A microscope's focus shaft lies in an open seat in its arm. This part keeps it there and gives the drag that stops the tube from sinking.
- Datum: the shaft's axis and the middle of its teeth.
- The shaft is 4 mm in diameter. Its teeth are 5.6 mm wide, and the knobs begin 11 mm either side of the middle.
- The arm is 12 mm wide here. Its flat mounting face lies 6.95 mm behind the axis, with M2 holes 9.5 mm above and below it.
- A recess right across the arm, 7.6 mm high at the level of the shaft's back, gives access to the shaft.
- Push the shaft into its seat with about 50 N in all, evenly on both sides, without touching the teeth.
- The shaft turns under it daily for years.
- 20,000 a year.

The job is a steady push at two places from one mounting face, so I make one leaf with two legs. It is 0.5 mm stainless spring strip (301), blanked as a cross and formed on a multi-slide. It needs no coating where the shaft rubs.

The upright bar is 7 x 24 mm, with 2.2 mm holes for the two screws. The legs are also 7 mm wide, to pass the recess. They slope in at 60 degrees and end in flat feet 9.4 to 10.4 mm from the middle: outside the arm, clear of the teeth and just short of the knobs.

The back of the shaft is 4.95 mm below the mounting face. The feet reach 5.3 mm, so screwing the plate down bends it by 0.35 mm, which I expect to give the 50 N. At 25 N a leg, the root sees 25 x 6.15 / 0.29 = 530 MPa, which hard spring strip carries. The bends have 2 mm inside radius to suit its temper.

The part in FreeCAD (millimetres):

```python
"""Pressure plate. A leaf whose two feet press the journals into their seat, either side of the teeth.

x = 0 is the arm's mounting face, 6.95 mm behind the shaft's axis, and the feet reach toward -x; y runs along the shaft from the middle of its teeth.
"""

from math import copysign, cos, radians, sin
import FreeCAD as App
import Part
from FreeCAD import Vector

AXIS_X = -34.5
BLOCK_X = -15
MODULE = 0.4
TEETH = 12
SHIFT = 0.3
SHAFT_D = 4
RACK_SEAT = 8.8
RACK_T = 1.6
RACK_LINE = RACK_SEAT + RACK_T - MODULE
PINION_X = AXIS_X + RACK_LINE + MODULE * (TEETH / 2 + SHIFT) + 0.03
PLATE_T, PLATE_W, PLATE_L, PLATE_SCREW, PLATE_HOLE = 0.5, 7, 24, 9.5, 2.2
PLATE_WING, PLATE_SLOPE, PLATE_R, PLATE_FOOT, PLATE_PRESS = 7, 60, 2, 1, 0.35  # 50 N on the journals drag with 0.03 N m


def polar(r, angle, centre):
    return centre + Vector(r * cos(radians(angle)), r * sin(radians(angle)), 0)


def strip(start, heading, bends, t):
    """The section of a bent strip, from its middle line: (straight, angle, inside radius) in turn."""
    stops = [(start, heading)]
    for length, angle, r in bends:
        start = polar(length, heading, start)
        stops.append((start, heading))
        if angle:
            inward = copysign(90, angle)
            centre = polar(r + t / 2, heading + inward, start)
            for turn in (angle / 2, angle):
                start = polar(r + t / 2, heading + turn - inward, centre)
                stops.append((start, heading + turn))
            heading += angle

    left, right = [[polar(t / 2, h + side, p) for p, h in stops] for side in (90, -90)]
    section = []
    for side, end in ((right, left[-1]), (left[::-1], right[0])):
        # each straight is followed by an arc, up to the last straight
        for i in range(0, len(side) - 2, 3):
            section.append(Part.LineSegment(side[i], side[i + 1]))
            section.append(Part.Arc(side[i + 1], side[i + 2], side[i + 3]))
        section.append(Part.LineSegment(side[-2], side[-1]))
        section.append(Part.LineSegment(side[-1], end))
    return Part.Face(Part.Wire([curve.toShape() for curve in section]))


PLATE_STEP, PLATE_BACK, PLATE_ARCS = BLOCK_X - PINION_X - SHAFT_D / 2 + PLATE_PRESS, PLATE_W + PLATE_T, 2 * PLATE_R + PLATE_T
PLATE_LEG = (PLATE_STEP - PLATE_ARCS * (1 - cos(radians(PLATE_SLOPE)))) / sin(radians(PLATE_SLOPE))
PLATE_BENDS = [(length, s * PLATE_SLOPE, PLATE_R) for length, s in ((PLATE_FOOT, -1), (PLATE_LEG, 1), (PLATE_BACK, 1), (PLATE_LEG, -1))] + [(PLATE_FOOT, 0, 0)]

run = PLATE_ARCS * sin(radians(PLATE_SLOPE)) + PLATE_LEG * cos(radians(PLATE_SLOPE))
toe = Vector(PLATE_T / 2 - PLATE_STEP, -PLATE_BACK / 2 - run - PLATE_FOOT, -PLATE_WING / 2)

plate = Part.makeBox(PLATE_T, PLATE_W, PLATE_L, Vector(0, -PLATE_W / 2, -PLATE_L / 2))
plate = plate.makeFillet(1, [e for e in plate.Edges if e.BoundBox.XLength > PLATE_T / 2])
for z in (-PLATE_SCREW, PLATE_SCREW):
    plate = plate.cut(Part.makeCylinder(PLATE_HOLE / 2, PLATE_T, Vector(0, 0, z), Vector(1, 0, 0)))
wing = strip(toe, 90, PLATE_BENDS, PLATE_T).extrude(Vector(0, 0, PLATE_WING))
plate = plate.fuse(wing).removeSplitter()

result = plate
Part.show(result)
```
